Please design the driven pulley for the middle one of three nested shafts in a robot's arm. The datum is the front edge of its teeth. An HTD 8M belt, 560 mm long and 20 mm wide, runs from 2 to 22 mm behind it, from an equally fast motor pulley on 152 mm centres that guides the belt's front edge. The shaft is 25 mm across and ends 24 mm behind the datum. Its key, 6 x 4 x 25 mm and 2.5 mm deep, is centred 6 mm behind. The shaft slides about 1 mm lengthwise with heat. The pulley is steadied by a 61907 bearing (35 mm bore, inner ring 41 mm across) from 2 to 12 mm ahead of the datum, held in the next pulley, whose face begins at 2 mm. A coupling turns 25 mm behind the datum. Peak torque is 22 N m, at 3,000 rpm. Annual quantity: 800.

The shaft only slides in this pulley and can't hold it up by itself. So I give the pulley a nose that reaches forward into the bearing: 35 mm across and 10 mm long, in front of a 40 mm collar that touches only the inner ring. The collar also keeps the teeth 2 mm off the next pulley.

Belt length and centres give 32 teeth. A single flange stands at the rear, opposite the motor pulley's, and ends 1 mm short of the coupling. The belt can be 0.8 mm over its 20 mm width, and a flange 2 mm thick would stand only 20 mm from the motor pulley's and pinch it. So the teeth run on to 23 mm behind the datum and the flange is 1 mm thick. That puts the two flanges 21 mm apart lengthwise and leaves the widest belt 0.2 mm of play.

The 25 mm bore runs through teeth and nose, 36 mm in all, so the whole key stays engaged as the shaft moves. The keyway passes under the bearing and leaves 3.0 mm of metal there, at its corners.

It is turned from 7075-T6 bar, with milled teeth and a broached keyway. The nose is 0.012 mm over size, and warmth only tightens aluminium inside a steel ring.

The model, in CadQuery:

```python
"""Shaft 5 pulley."""

import math
import cadquery as cq

BEARINGS = {"61907": (35, 55, 10)}
SHAFT_5 = (25, 17)  # outside and bore
PRESS = 0.012
LONG_KEY = (6, 4, 2.5, 25)
BELT_PITCH = 8
PULLEY_WIDTH = 24
GROOVE_D = 5.56
GROOVE_DEPTH = 3.4
REAR_TEETH = 32


def tip_d(teeth):
    return round(teeth * BELT_PITCH / math.pi - 1.37, 2)


flange = 1  # thin, so that the belt has play between it and the motor pulley's
face = PULLEY_WIDTH - flange
chamfer = 0.4

bore_r = SHAFT_5[0] / 2
journal_r = (BEARINGS["61907"][0] + PRESS) / 2
shoulder_r = 40 / 2
tip_r = tip_d(REAR_TEETH) / 2
flange_r = tip_r + 3
groove_r = tip_r - GROOVE_DEPTH + GROOVE_D / 2

width, height, depth = LONG_KEY[:3]
reach = round(bore_r + height - depth + 0.2, 1)

# Half a section, as (radius, height)
section = [
    (bore_r + chamfer, -12),
    (journal_r - chamfer, -12),
    (journal_r, -12 + chamfer),
    (journal_r, -2),
    (shoulder_r - chamfer, -2),
    (shoulder_r, -2 + chamfer),
    (shoulder_r, 0),
    (tip_r - chamfer, 0),
    (tip_r, chamfer),
    (tip_r, face),
    (flange_r - chamfer, face),
    (flange_r, face + chamfer),
    (flange_r, PULLEY_WIDTH - chamfer),
    (flange_r - chamfer, PULLEY_WIDTH),
    (bore_r + chamfer, PULLEY_WIDTH),
    (bore_r, PULLEY_WIDTH - chamfer),
    (bore_r, -12 + chamfer),
]
body = cq.Workplane("XZ").polyline(section).close().revolve(360, (0, 0, 0), (0, 1, 0))

grooves = (
    cq.Workplane("XY", origin=(0, 0, -1))
    .polarArray(groove_r + 3, 0, 360, REAR_TEETH)
    .slot2D(6 + GROOVE_D, GROOVE_D)
    .extrude(face + 1)
)

keyway = (
    cq.Workplane("XY", origin=(0, 0, -20))
    .center(reach / 2, 0)
    .rect(reach, width)
    .extrude(80)
)

result = body.cut(grooves).cut(keyway)
```
